- Crossbar inside a chest pad in a standing frame. It joins a left and a right tube and lets the frame be set to three widths.
- The two tubes are 12 mm outside and lie on one axis. Each has a vertical 5.5 mm hole, 12 mm from its tip.
- Measured from the middle, the tips stand at ±28 mm at the narrowest setting and ±68 mm at the widest, in steps of 20 mm.
- The tubes are carried by uprights at ±179.5 to ±219.5 mm, and begin to bend at ±154.5 mm at the narrowest setting. The part must end before that.
- A 220 mm wide pad plate is welded along the rear.
- Load: 300 N forwards at the middle, at any width.
- M5 screws and nuts, reached from above and below.
- 200 a year.

The widest setting is the worst case, because the span is then longest, and the middle rests on this part alone. Taken as a beam 439 mm long, it sees 300 × 439 / 4 = 33 N·m. A 16 × 1.8 mm tube has a section modulus of 257 mm³, so the stress is 128 MPa, within S235.

The same tube has a 12.4 mm bore, which slides over the 12 mm tubes without machining. It is sawn to 220 mm, to match the pad plate. That still covers 42 mm of each tube at the widest setting.

Three 5.5 mm holes a side, at 40, 60 and 80 mm from the middle, go right through vertically. The chest load bends the bar forwards, so the holes lie near the neutral axis and cost little strength.

CAD program (CadQuery, mm):

```python
"""Bow sleeve. It lies along z from its right end at z = 0, so its middle is at z = 110; +y is up and +x is to the rear."""

import cadquery as cq

CLEAR = {4: 4.5, 5: 5.5, 6: 6.6, 8: 9}  # clearance holes, ISO 273 medium
CROSS_L, CROSS_SCREW_X, WIDTH_STEP, WIDTHS = 220, 40, 20, 3  # each side pulls out by two steps
BOW_SLEEVE_D, BOW_SLEEVE_WALL = 16, 1.8

BOW_HOLES_X = [way * (CROSS_SCREW_X + k * WIDTH_STEP) for way in (1, -1) for k in range(WIDTHS)]

holes = (
    cq.Workplane("XZ", origin=(0, 0, CROSS_L / 2))
    .pushPoints([(0, x) for x in BOW_HOLES_X])
    .circle(CLEAR[5] / 2)
    .extrude(BOW_SLEEVE_D, both=True)
)

sleeve = (
    cq.Workplane("XY")
    .circle(BOW_SLEEVE_D / 2)
    .circle(BOW_SLEEVE_D / 2 - BOW_SLEEVE_WALL)
    .extrude(CROSS_L)
    .cut(holes)
)

result = sleeve
```
